- Moves a focusing drawtube 22 mm when its pinion is turned. Two per instrument, 1,200 a year.
- Datum: the drawtube's axis. The part lies on a flat milled 11 mm from it and 44 mm long.
- Pinion: module 0.5, 17 teeth, 20° pressure angle, each tooth thinned by 0.05 mm for backlash. Its axis crosses the drawtube's axis square to the flat, and its teeth stand from 11.2 to 14.8 mm above the datum. At mid-travel it is level with the middle of the flat.
- Fixing holes in the flat: two for M2 × 4 pan screws, 6.25 mm to the side of the pinion's axis and 18 mm to either side of the middle. Heads are 4 mm across and 1.6 mm high.
- Everything must slide inside a 32 mm bore round the same axis.
- A student forcing the knob applies 0.5 N m, which is 118 N at the teeth.

The bore decides the section. A bar 5 mm wide and 3.5 mm high meets the pinion over 3.3 mm of tooth, but its outer top corner would stand 16.9 mm from the axis, in a bore of 16 mm radius. A 2.3 mm bevel brings it inside.

The ends are stepped down to 1.2 mm, so the screw heads also stay within the bore.

Nineteen tooth gaps reach 14.1 mm to each side of the middle. The travel uses 11 mm, which leaves two spare pitches at each end.

At 118 N the tooth root sees about 118 / (3.3 × 0.5 × 0.48) = 150 MPa, half of what drawn C360 brass bears. Brass also runs well on a steel pinion with little grease. The bar is milled, and a standard module cutter makes the teeth, with 0.1 mm of backlash.

The part in CadQuery (millimetres):

```python
"""Rack.

The origin is the middle of its underside, which lies on the flat, 11 mm from the drawtube's axis and 6.25 mm to the side of the pinion's.
x runs along the drawtube, z away from the flat, and the teeth face -y, toward the pinion.
"""

from math import pi, radians, tan
import cadquery as cq

FOCUS_TRAVEL = 22
MODULE = 0.5
TEETH = 17
RACK_T = 3.5
RACK_H = 5
RACK_L = 42
RACK_SCREW = 18
RACK_SEAT = 1.2
RACK_STEP = 5.5
RACK_BEVEL = 2.3
RACK_GAPS = range(-2, 17)
BACKLASH = 0.05
PRESSURE = 20
PITCH_R = MODULE * TEETH / 2
RACK_X = PITCH_R - MODULE + RACK_H / 2
RACK_PITCH = pi * MODULE
RACK_CENTRES = [FOCUS_TRAVEL / 2 - k * RACK_PITCH for k in RACK_GAPS]
CLEAR = {2: 2.2, 2.5: 2.9, 3: 3.4, 4: 4.5, 5: 5.5, 6: 6.6}  # clearance holes, ISO 273

line = PITCH_R - RACK_X
half = lambda y: RACK_PITCH / 4 + BACKLASH / 2 - y * tan(radians(PRESSURE))
gap = [(side * half(y), y) for side, y in ((-1, -MODULE), (1, -MODULE), (1, 1.25 * MODULE), (-1, 1.25 * MODULE))]

profile = (
    cq.Sketch()
    .rect(RACK_L, RACK_H)
    .push([(x, line) for x in RACK_CENTRES])
    .polygon(gap + gap[:1], mode="s")
    .reset()
)
seats = (
    cq.Workplane("XY", origin=(0, 0, RACK_SEAT))
    .pushPoints([(RACK_L / 2, 0), (-RACK_L / 2, 0)])
    .rect(2 * RACK_STEP, RACK_H)
    .extrude(RACK_T)
)
rack = (
    cq.Workplane("XY")
    .placeSketch(profile)
    .extrude(RACK_T)
    .edges("|X and >Y and >Z")
    .chamfer(RACK_BEVEL)
    .cut(seats)
    .faces("<Z")
    .workplane(origin=(0, 0, 0))
    .pushPoints([(RACK_SCREW, 0), (-RACK_SCREW, 0)])
    .hole(CLEAR[2])
)

result = rack
```
